The front idler of a bulldozer track sits in a sliding yoke, and one cheek on each side holds its 80 mm pin. The pin's axis is the datum. Guides above and below leave 207.5 mm, centred on the pin, and run from 550 mm behind it to 170 mm ahead. Sideways there is 46.5 mm between the idler's axle and the frame wall. A 70 mm thick cross-member joins the cheeks at their rear ends and must clear the idler's 325 mm radius. A spring pushes on it, 94 mm above the pin, with up to 442 kN for both cheeks. The yoke slides 100 mm back and 60 mm forward in mud. Make 48 a year.

Each cheek passes 221 kN from spring to pin, and because the push is 94 mm too high it also bends. I cut it from 45 mm S355 plate, which leaves 1.5 mm of side play in all.

The height of 206.5 mm leaves 0.5 mm to each guide. Behind the pin the section takes 221,000/(45 × 206.5) = 24 MPa of thrust and at most 65 MPa of bending from 20.8 kN m. The pin presses with 221,000/(80 × 45) = 61 MPa.

The cheek reaches 410 mm back. The cross-member then ends 340 mm behind the pin, 15 mm clear of the idler. Ahead it reaches 105 mm. The total of 515 mm gives the guides a long base against the tipping. The front corners have a 50 mm radius. The pin's hole is bored after welding, in line with the other cheek's.

The part in CadQuery (millimetres):

```python
"""Yoke cheek."""

from math import hypot
import cadquery as cq

PITCH = 203.2
PIN_TO_RAIL = 64
PIN_TO_SHOE = 58
GROUSER = 80
RAIL_Z = GROUSER + PIN_TO_SHOE + PIN_TO_RAIL
IDLER_D = 610
IDLER_PIN = 80
WRAP_R = hypot(IDLER_D / 2 + PIN_TO_RAIL, PITCH / 2)
IDLER_Z = RAIL_Z - PIN_TO_RAIL + WRAP_R
ROLLER_D = 210
CAP_RISE = 60
ROLLER_Z = RAIL_Z + ROLLER_D / 2
RAIL_BAR = (75, 50)
FRAME_Z = ROLLER_Z + CAP_RISE + RAIL_BAR[1]
YOKE_BACK = 410
CHEEK_T = 45


def make_yoke_cheek():
    half = IDLER_Z - FRAME_Z - 0.5
    return (
        cq.Workplane("XY")
        .moveTo((105 - YOKE_BACK) / 2, 0)
        .rect(105 + YOKE_BACK, 2 * half)
        .moveTo(0, 0)
        .circle(IDLER_PIN / 2)
        .extrude(CHEEK_T / 2, both=True)
        .edges("|Z and >X")
        .fillet(50)
    )


result = make_yoke_cheek()
```
